Design the rear leg of a work table in a dispensing cell; 40 are needed a year, and one part should serve left and right. Heights are from its lower end. A foot plate with two M8 holes 45 mm apart closes that end. The table's side rail lies on the outer half of the top, at 690 mm, and the rear rail rests on the inner half. Two 45 mm square low rails meet the leg at 72.5 mm, one on its inner side and one on the front of its outer half. A tie to the machine's stand meets the back of the outer half, with screws at 510 and 555 mm. The frame members are joined by M8 screws in their ends, whose heads sit in 10 mm undercut slots. The leg carries up to 650 N.

At 650 N the joints decide the section, not strength. I use 45 x 90 mm slotted profile in 6063-T6, sawn to 690 mm, because its two halves give the side rail and the rear rail a seat each.

Both cores are tapped M8 at the bottom for the foot plate. At the top only the outer core is tapped, for the side rail's slot. The inner half just bears.

The low rails and the tie bring their screws with them, and the heads slide into the leg's slots. A key must still reach those heads, so 7 mm holes run from slot to slot: one across the 90 mm width at 72.5 mm, and three across the 45 mm thickness at 72.5, 510 and 555 mm. Since these holes open into the slots on both sides, the same leg can be turned round for the other corner. The holes and threads are made in a jig, and the profile is anodised.

The part in FreeCAD (millimetres):

```python
"""Rear leg."""

import FreeCAD as App
import Part
from FreeCAD import Vector

X, Y, Z = Vector(1, 0, 0), Vector(0, 1, 0), Vector(0, 0, 1)
SIDES = (-1, 1)
CELL = 45
HALF = CELL / 2
LIP, SLOT_DEEP, CORE_BORE, PROFILE_R = 4.5, 13.5, 6.8, 3
LIGHT_WALL = 2  # this leg has the light wall; the heavy one is for profiles more than one cell thick
SLOT = [(5.6, 0), (5, 0.6), (5, LIP), (10.5, LIP), (10.5, 9.5), (6.5, SLOT_DEEP)]
CORE, KEY_HOLE, END_TAP = 15, 7, 24
TABLE_H = 850
FRAME_Z, LOW_Z = 70, 142.5
LEG_L = TABLE_H - 2 * CELL - FRAME_Z
TIE_Z = 602.5


def pair(a):
    return [(-a, 0), (a, 0)]


def mirrored(half):
    return half + [(-a, b) for a, b in reversed(half)]


def drilled(points, out, d, depth):
    """Holes whose mouths face along out."""
    return [Part.makeCylinder(d / 2, depth, Vector(*p), -out) for p in points]


def cells(n):
    return [(k + 0.5 - n / 2) * CELL for k in range(n)]


def rounded_bar(w, h, r, length):
    bar = Part.makeBox(w, h, length, Vector(-w / 2, -h / 2, 0))
    return bar.makeFillet(r, [e for e in bar.Edges if abs(e.Length - length) < 1e-6])


def prisms(points, places, length):
    wire = Part.makePolygon([Vector(x, y, 0) for x, y in points + points[:1]])
    prism = Part.Face(wire).extrude(Z * length)
    return [prism.transformed(place.toMatrix()) for place in places]


def profile(nx, ny, length):
    w, h = nx * CELL, ny * CELL
    mouths = [App.Placement(Vector(x, j * h / 2, 0), App.Rotation(Z, 90 + 90 * j)) for x in cells(nx) for j in SIDES]
    mouths += [App.Placement(Vector(i * w / 2, y, 0), App.Rotation(Z, 90 * i)) for y in cells(ny) for i in SIDES]
    cores = [(x, y) for x in cells(nx) for y in cells(ny)]
    wall = LIGHT_WALL
    (side, knee), (floor, _) = SLOT[-2:]

    tube = rounded_bar(w, h, PROFILE_R, length).cut(rounded_bar(w - 2 * wall, h - 2 * wall, 1, length))
    sheath = mirrored([(side + wall, 0), (side + wall, knee + 0.4 * wall), (floor + 0.4 * wall, SLOT_DEEP + wall)])
    webs = prisms(sheath, mouths, length)
    webs += [Part.makeBox(CORE, CORE, length, Vector(x - CORE / 2, y - CORE / 2, 0)) for x, y in cores]
    slots = prisms(mirrored(SLOT), mouths, length)
    bores = [Part.makeCylinder(CORE_BORE / 2, length, Vector(x, y, 0)) for x, y in cores]
    return tube.multiFuse(webs).removeSplitter().cut(slots + bores).removeSplitter()


TWO = pair(HALF)
nx = 2
ny = 1
length = LEG_L
low = TWO
high = TWO[1:]
keys_x = [(0, LOW_Z - FRAME_Z)]
keys_y = [(HALF, z - FRAME_Z) for z in (LOW_Z, TIE_Z - HALF, TIE_Z + HALF)]

part = profile(nx, ny, length)
for bores, z, out in ((low, 0, -Z), (high, length, Z)):
    part = part.cut(drilled([(x, y, z) for x, y in bores], out, 8, END_TAP))
part = part.cut(drilled([(nx * HALF, y, z) for y, z in keys_x], X, KEY_HOLE, nx * CELL - SLOT_DEEP + 1))
part = part.cut(drilled([(x, ny * HALF, z) for x, z in keys_y], Y, KEY_HOLE, ny * CELL - SLOT_DEEP + 1))

result = part
Part.show(result)
```
